- Thumb-pressed rocker that draws a locking pin out of a telescopic leg link. 320 are needed a year.
- Datum: the pivot, a 4 mm shoulder screw with 6.1 mm under its head. "Out" is away from the housing wall, "up" is along the link.
- The wall lies 5.5 mm inward of the pivot.
- The pin slides in and out 40 mm below the pivot. A 3 mm cross peg on it passes through the rocker's plane. It must move at least 4.5 mm.
- Return spring: 5 mm outside diameter, 26 mm above the pivot, standing 13.5 mm out of the wall as fitted, about 5 N.
- Cover: outer face 14.5 mm out. Its window runs from 8 to 56.5 mm up and is 17.4 mm wide, centred on the rocker. At the outer face it is open on the side away from the wearer, where the cover ends 7 mm from the rocker's middle.
- Leaning the leg on furniture must not release the pin.
- One part fits both legs; indoor use, sweaty hands.

The forces are a thumb, a small spring and at worst a table corner, for which 6061 is ample. The part is milled in outline, tumbled and anodised against sweat.

The button is 45 mm long and 16 mm high, which leaves 0.7 mm on either side across the window's width. On the window's open side the button stands 1 mm past the cover. Below it a 6 mm thick lever runs past the pivot to a slot of 5.5 by 3.1 mm. The slot is long along the link because the peg moves straight while the lever swings.

The button's back meets the housing wall after 7.3°. That draws the pin 40 × tan 7.3° = 5.1 mm, enough for the 4.5 mm.

The face slopes. Near the pivot it lies 1 mm under the cover, and at the far end it stands 1 mm proud. By itself that lets something flat leaning squarely on it move the pin only about 0.7 mm. A 7 mm deep pocket in the button's back holds the spring.

A table corner is another matter. It fits into the window, and on a free button it has only to push the far end in by 4.5 × 54 / 40 = 6.1 mm, which is 5.1 mm below the cover's face, to free the pin. So a stainless M4 × 16 set screw runs through the button, 46 mm above the pivot, and its end stands on the housing wall, 6.5 mm behind the button's back. While it stands there, no push on the button can draw the pin. It is run in only until it touches, since more would strain the pivot, and a nylon patch keeps it in place. The patch wears with every setting of the length, so a screw that the key turns without drag is replaced. It would have to work back by 4.5 × 46 / 40 = 5.2 mm, over 7 turns, before a corner could free the pin.

A corner that bears with 300 N midway between pivot and screw stresses the 6 mm of metal over the spring's pocket to (300 × 46 / 4) / (16 × 6² / 6) = 36 MPa. Nearer the pivot it loads the shoulder screw more, but if that gives, the tail presses the pin in, not out.

To set the length, a 2 mm hex key winds the set screw back 6.5 / 0.7 = 9.3 turns, and then the thumb can press the button. The screw now stands 1.9 mm out of the button's face, so that one left back is seen and felt. That is 2.5 mm proud of the cover, so something flat then moves the pin 2.5 × 40 / 46 = 2.2 mm, which does not free it. Until it is run in again a corner can free the pin, so running it in is the last step of setting the length.

The model, in build123d, has the rocker with the set screw's thread:

```python
"""Latch. A rocker: the button is pressed toward the housing wall, and the slot in its tail draws the locking pin out.

x is out from the wall and y up the link. The pivot stands at x = 33, y = -150, and z = 0 is the middle of the rocker's thickness.
"""

from collections import namedtuple
from build123d import *

INDEX_Y = -190
BUTTON_X, BUTTON_Y, BUTTON_H, BUTTON_R, BUTTON_SINK = (34, 48.5), (-141, -96), 16, 3, 2
PIVOT_X = 33
PIVOT_Y = -150
PIVOT_D = 4
LEVER_T = 6
SPRING_Y = -124
SPRING_D = 5
SPRING_SEATS = (3, 7)
PEG_D = 3
GUARD_Y, GUARD_SCREW, GUARD_PITCH = -104, 4, 0.7  # set screw that stands on the housing wall, so that a table corner frees nothing
X = Vector(1, 0, 0)
Z = Vector(0, 0, 1)
BASE = (Align.CENTER, Align.CENTER, Align.MIN)
Holes = namedtuple("Holes", "points way d depth through tap tap_depth ream sink bore flat", defaults=(False, 0, 0, False, 0, None, False))


def reamed(d, points, way, depth, through=True):
    return Holes(points, way, d, depth, through, ream=True, sink=d + 0.6)


LATCH_HOLES = [reamed(PIVOT_D, [(PIVOT_X, PIVOT_Y, LEVER_T / 2)], -Z, LEVER_T), Holes([(BUTTON_X[0], SPRING_Y, 0)], X, SPRING_D + 0.3, SPRING_SEATS[1]),
               Holes([(BUTTON_X[0], GUARD_Y, 0)], X, GUARD_SCREW - GUARD_PITCH, BUTTON_X[1] - BUTTON_X[0], True, GUARD_SCREW, BUTTON_X[1] - BUTTON_X[0])]


def outline(points):
    """A face through (x, y) corners; a third number rounds that corner."""
    area = sum(a[0] * b[1] - b[0] * a[1] for a, b in zip(points, points[1:] + points[:1]))
    face = Face(Wire.make_polygon([p[:2] for p in (points if area > 0 else points[::-1])]))
    for x, y, radius in (p for p in points if len(p) == 3):
        face = face.fillet_2d(radius, [face.vertices().sort_by_distance((x, y, 0))[0]])
    return face


def drill(table):
    """Cuts a table of holes into the part that is being built."""
    for holes in table:
        with Locations(*[Plane(p, z_dir=holes.way) for p in holes.points]):
            Cylinder(holes.d / 2, holes.depth, align=BASE, mode=Mode.SUBTRACT)
            if holes.tap:
                Cylinder(holes.tap / 2, holes.tap_depth, align=BASE, mode=Mode.SUBTRACT)
            if holes.sink:
                Cone(holes.sink / 2, holes.d / 2, (holes.sink - holes.d) / 2, align=BASE, mode=Mode.SUBTRACT)
            if holes.bore:
                Cylinder(holes.bore[0] / 2, holes.bore[1], align=BASE, mode=Mode.SUBTRACT)


(back, face), (low, high) = BUTTON_X, BUTTON_Y
root = face - BUTTON_SINK - BUTTON_R
with BuildPart() as latch:
    with BuildSketch():  # the end near the pivot lies under the cover's face, so that something flat leaning on it frees nothing
        add(outline([(x, y, BUTTON_R) for x, y in ((back, low), (face - BUTTON_SINK, low), (face, high), (back, high))]))
    extrude(amount=BUTTON_H / 2, both=True)
    chamfer(latch.edges().group_by(Axis.Z)[0] + latch.edges().group_by(Axis.Z)[-1], 1)
    with BuildSketch():  # lever
        add(outline([(back, low + 8), (back, low, 4), (PIVOT_X - 4.5, PIVOT_Y + 3, 4), (PIVOT_X - 4, INDEX_Y - 6, 3),
                     (PIVOT_X + 4, INDEX_Y - 6, 3), (PIVOT_X + 7, low, 3.5), (root, low), (root, low + 8)]))
        with Locations((PIVOT_X, INDEX_Y)):
            SlotOverall(PEG_D + 2.5, PEG_D + 0.1, rotation=90, mode=Mode.SUBTRACT)
    extrude(amount=LEVER_T / 2, both=True)
    drill(LATCH_HOLES)

result = latch.part
```
